At the tip of each pallet fork a nose must guide the fork into a pallet opening 227 mm wide and 100 mm high, take knocks against the pallet's blocks, and hold a forward-looking M18 × 1 sensor. Measured from the fork's centreline, its heel and the floor, the fork is a channel 150 mm wide that ends at y = 985 with walls from z = 25 to 85; its 5 mm top runs on as a tongue at z = 80 to 85, narrowing to ±43 mm at y = 1,075. The fork passes the opening's outer side at only 15 mm, the sensor's lock nut is 28 mm across its corners and must fit under the tongue, and 400 noses are needed a year.

A strip bent round the tongue closes the fork's end without a casting. I use 5 mm S235, the same thickness as the fork's top, laser cut, bent twice and welded on.

The nose narrows from 150 to 94 mm at y = 1,080. With 15 mm beside the fork, that gives 43 mm at the tip, so a small steering error slides the fork in instead of stopping it on a block. The outer corners have a 10 mm radius. The lower edge rises from 25 to 46 mm, which lifts the tip clear of floor joints.

The sensor screws straight into the front face, where 5 mm gives five turns of the fine thread. At z = 63 its nut reaches 77 mm, 3 mm under the tongue.

The part in build123d (millimetres):

```python
"""Fork nose. A strip bent round the fork's tongue; its lower edge rises to the tip."""

import math
from build123d import *

FORK_L = 1080
FORK_W = 150
FORK_TOP = 85
FORK_H = 60
FORK_T = 5
FORK_LOW = FORK_TOP - FORK_H
TAPER_Y, TIP_W, TIP_LOW = 985, 94, 46
TIP_SENSOR_Z = 63
UP = (Align.CENTER, Align.CENTER, Align.MIN)
CUT = Mode.SUBTRACT


def both_sides(points):
    """The right half of an outline, followed by its mirror image."""
    return [*points, *((-p[0], *p[1:]) for p in reversed(points))]


def across(x):
    """The plane with y and z as its axes; it faces +x."""
    return Plane.YZ.offset(x)


def facing(y):
    """The plane with x and z as its axes; it faces -y."""
    return Plane.XZ.offset(-y)


def level(z):
    return Plane.XY.offset(z)


def corner(before, at, after, radius):
    """Start, middle and end of the arc that rounds a corner."""
    a, b = (before - at).normalized(), (after - at).normalized()
    half = math.radians(a.get_angle(b)) / 2
    return at + a * (radius / math.tan(half)), at + (a + b).normalized() * (radius / math.sin(half) - radius), at + b * (radius / math.tan(half))


def joined(arcs):
    """The face inside a round of points and three-point arcs, with lines between them."""
    edges = []
    for this, following in zip(arcs, [*arcs[1:], arcs[0]]):
        if len(this) == 3:
            edges.append(Edge.make_three_point_arc(*this))
        if (following[0] - this[-1]).length > 1e-6:
            edges.append(Edge.make_line(this[-1], following[0]))
    face = Face(Wire(edges))
    return face if face.normal_at().Z > 0 else -face


def outline(points):
    """A polygon; a third number rounds that corner."""
    at = [Vector(*p[:2]) for p in points]
    return joined([corner(at[k - 1], at[k], at[(k + 1) % len(at)], p[2]) if len(p) > 2 else (at[k],) for k, p in enumerate(points)])


def holes(plane, points, d, depth, mode=CUT):
    """Holes from a plane along its normal; with Mode.ADD, round bosses."""
    with Locations(*[plane.location * Pos(*p) for p in points]):
        Cylinder(d / 2, depth, align=UP, mode=mode)


root = TAPER_Y + 1.6
with BuildPart() as skin:
    extrude(level(FORK_LOW) * outline(both_sides([(FORK_W / 2, root), (TIP_W / 2, FORK_L, 2 * FORK_T)])), FORK_H)
    extrude(across(0) * outline([(root, FORK_LOW), (FORK_L, FORK_LOW), (FORK_L, TIP_LOW)]), FORK_W, both=True, mode=CUT)
sides = [f for f in skin.faces() if abs(f.normal_at().Z) < 0.01 and f.normal_at().Y > 0]
with BuildPart() as part:
    thicken(sides, -FORK_T)
    holes(facing(FORK_L), [(0, TIP_SENSOR_Z)], 18, FORK_T)  # M18 x 1 sensor

result = part.part
```
